The upper hinge plate of a chamber door lies 20 mm above the sheet-metal deck that holds it, and this part fills the gap so that the screws can be tightened hard. From the door's pivot, with x to the right and y to the rear, four M5 screws pass at (10, 38), (32, 38), (21, 105) and (13, 61), and two 6 mm dowels at (32, 56) and (32, 106) must stand firmly in the part, because they guide the plate above and locate in the deck below. The deck's folds, and the ends of the screws that come through them, keep x above -6 and y above 27, the hinge brings about 200 N sideways at the pivot, the place is dry, and 120 are needed a year.

Four loose sleeves would carry the screws' clamping force, but nothing would hold the dowels. A solid block does both. I saw it from aluminium flat bar, 40 x 20 mm in section and 88 mm long, so the bar's own thickness sets the gap.

The block covers x = 0 to 40 and y = 28 to 116, which surrounds every hole and clears the deck's folds and, by 1 mm in front, the screw ends. The screw holes are plain 5.5 mm clearance holes. The dowel holes are reamed to 5.98 mm for a press fit.

With 200 N across the pivot, the nearer dowel takes 200 x 106 / 50 = 424 N. The 6 mm plate pushes it 3 mm above the block, and the 1.5 mm deck pushes back 0.75 mm below, so the block must keep it upright against 424 x 23.75 = 10 070 N mm. Over 6 x 20 mm of bore that peaks at 6 x 10 070 / (6 x 20 x 20) = 25 MPa, which aluminium bears easily even if the screws' friction is ignored. All six holes are drilled in one jig, since their pattern matters more than the block's edges.

The model, in CadQuery:

```python
"""Hinge spacer."""

import cadquery as cq

CLEAR = {3: 3.4, 4: 4.5, 5: 5.5, 8: 8.5}  # clearance holes, by thread
DOWEL_PRESS = 0.02  # holes for m6 dowels are reamed this much under size
FRONT, REAR = -210, 300  # outer faces of the front plate and the rear covers
FRAME_Y = (FRONT + REAR) / 2
SPACER_H = 20
POST_X = 385
POSTS_Y = (FRAME_Y - 215, FRAME_Y + 215)
PIVOT_X, PIVOT_Y = -398, -231
HINGE_HOLES = ((10, 38), (32, 38), (21, 105), (-POST_X - PIVOT_X, POSTS_Y[0] - PIVOT_Y))  # from the pivot
PILOTS = ((32, 56), (32, 106))  # from the pivot: pins in slots, which keep a plate from turning
PILOT_D = 6
SPACER_W, SPACER_L, SPACER_MID = 40, 88, (20, 72)

spacer = (
    cq.Workplane("XY")
    .box(SPACER_W, SPACER_L, SPACER_H, centered=(True, True, False))
    .translate((*SPACER_MID, 0))
    .faces(">Z")
    .workplane(origin=(0, 0, 0))
    .pushPoints(HINGE_HOLES)
    .hole(CLEAR[5])
    .pushPoints(PILOTS)
    .hole(PILOT_D - DOWEL_PRESS)
)

result = spacer
```
